A folding stand for a small filming aircraft has two frames that cross like scissors, and this is one side member of a frame; four are needed a year. Measured from its M5 pivot bolt, a cross rail sits 333 mm away at each end, parallel to the bolt: the upper one ends in an 8 mm spigot tapped M5, the lower one is 6 mm bar tapped M4, and both can be cut to length. Opened, the member leans at 55.5 degrees to the ground with its lower end on rough grass, and a hard landing puts 50 N straight down on its upper end.

The load acts 333 x cos 55.5° = 189 mm out from the pivot, so the member bends by 9,430 N·mm there. I take 12 x 12 x 1.5 mm square tube in 6063-T6. The pivot hole lies round the neutral axis and costs little: 1,144 mm⁴ remain, and the stress is 49 MPa, under a third of yield. The tube weighs 116 g; solid bar would weigh more than twice as much.

It is sawn to 684 mm, drilled in a jig and painted. Each rail enters through a larger hole in the inner wall only, 8.2 or 6.2 mm, and butts against the outer wall, where a screw pulls it tight. The square tube thus needs no welded sockets. The ends run 9 mm past the rails, which leaves 4.9 mm of metal beyond the larger socket and keeps the lower rail off the ground. Their sawn edges are broken by 0.3 mm.

The part in CadQuery (millimetres):

```python
"""Stand strut. The rails come in through its +Z face."""

import cadquery as cq

M4_CLEAR = 4.3
M5_CLEAR = 5.3
LEAD_IN = 0.3
STRUT = 12
STRUT_WALL = 1.5
STRUT_HALF = 333
STRUT_END = 9
RAIL_SOCKET = 8.2
FOOT_SOCKET = 6.2


def square_tube(side, wall, start, end):
    """It lies along X, and the outer edges of its sawn ends are broken."""
    bore = (
        cq.Workplane("YZ", origin=(start, 0, 0))
        .rect(side - 2 * wall, side - 2 * wall)
        .extrude(end - start)
    )
    return (
        cq.Workplane("YZ", origin=(start, 0, 0))
        .rect(side, side)
        .extrude(end - start)
        .edges("not |X")
        .chamfer(LEAD_IN)
        .cut(bore)
    )


def strut_holes():
    """Place along the strut, the screw's hole, and the rail's socket in the inner wall: foot, pivot, top."""
    return [(-STRUT_HALF, M4_CLEAR, FOOT_SOCKET), (0, M5_CLEAR, 0), (STRUT_HALF, M5_CLEAR, RAIL_SOCKET)]


strut = square_tube(STRUT, STRUT_WALL, -STRUT_HALF - STRUT_END, STRUT_HALF + STRUT_END)
for x, screw, socket in strut_holes():
    plane = cq.Workplane("XY", origin=(x, 0, 0))
    strut = strut.cut(plane.circle(screw / 2).extrude(STRUT, both=True))
    if socket:
        strut = strut.cut(plane.circle(socket / 2).extrude(STRUT))

result = strut
```
